- Seals the open ends of two aluminium electrical boxes on a robot's base to IP65: a lid on one end, a mounting plate on the other.
- Datum: centre of the box's end face.
- End face: 180 x 160 mm outside with 3 mm bevelled corners. The walls are 5 mm thick, and the opening's corners are bevelled by 24 mm to make room for screws.
- M6 screws at (±81, ±71). Round each lies a steel washer, 12 across and 1.6 thick, which sets the gap between the faces.
- Water can creep in along the screws, through their clearance holes in lid and plate.
- Lids come off for service and go back on.
- 0 to 40 °C, daily hose water, traces of oil.
- 2,400 a year.

The washers fix the gap at 1.6 mm, so thickness decides how hard the rubber is pressed. Tightening the screws can't overdo it. A frame 2 mm thick would have a squeeze of 0.4 / 2 = 20 %, and that wouldn't seal reliably. An M6 washer may be 1.4 to 1.8 mm thick, and 2 mm sheet is commonly 0.2 mm over or under, so a thick washer and a thin sheet would leave no squeeze at all.

Solid rubber would also bow the lid, which is 4 mm steel and held only at its corners, 162 mm apart. Pressed by a fifth, the rubber pushes with some 2 MPa, or 10 N on each millimetre of the 5 mm wall. With half the lid's width taken as a beam, 80 x 4³ / 12 = 427 mm⁴, that load would lift the middle of a long edge by 5 x 10 x 162⁴ / (384 x 210,000 x 427) = 1 mm, more than the 0.4 mm of squeeze.

So the frame is 3 mm thick, in soft closed-cell NBR sponge. The squeeze is 1.4 / 3 = 47 %, and a thick washer with a sheet 0.4 mm thin still leaves 0.8 mm. Pressed to about half, such sponge pushes with some 0.15 MPa, which bows the lid by less than 0.1 mm.

NBR stands the traces of oil. The frame is cut from strip with a steel-rule die, which makes the outline, the opening and four holes in one stroke.

The outline follows the end face, so the whole 5 mm of wall seals. At each corner a 12 mm hole fits round the washer. Between that hole and the opening 5.3 mm of rubber remains, which stops water that comes down the screw. On the outer side 3 mm remains, enough to keep the frame in one piece while it is handled and stuck on.

The model, in CadQuery, shows the frame before it is pressed:

```python
"""Box gasket."""

import cadquery as cq


def corners(x, y):
    return [(x, y), (-x, y), (-x, -y), (x, -y)]


BOX_WIDTH = 180
BOX_HEIGHT = 160
BOX_WALL = 5
BOX_CORNER = 24
BOX_SPOTS = corners(BOX_WIDTH / 2 - 9, BOX_HEIGHT / 2 - 9)
GASKET = 3  # soft closed-cell NBR sponge, which the washers let be pressed to 1.6
GASKET_STOP = (6.4, 12, 1.6)


def box_opening():
    return (
        cq.Workplane("XY")
        .rect(BOX_WIDTH - 2 * BOX_WALL, BOX_HEIGHT - 2 * BOX_WALL)
        .extrude(GASKET)
        .edges("|Z")
        .chamfer(BOX_CORNER)
    )


def box_rim():
    return (
        cq.Workplane("XY")
        .rect(BOX_WIDTH, BOX_HEIGHT)
        .extrude(GASKET)
        .edges("|Z")
        .chamfer(3)
    )


stops = cq.Workplane("XY").pushPoints(BOX_SPOTS).circle(GASKET_STOP[1] / 2).extrude(GASKET)

result = box_rim().cut(box_opening()).cut(stops)
```
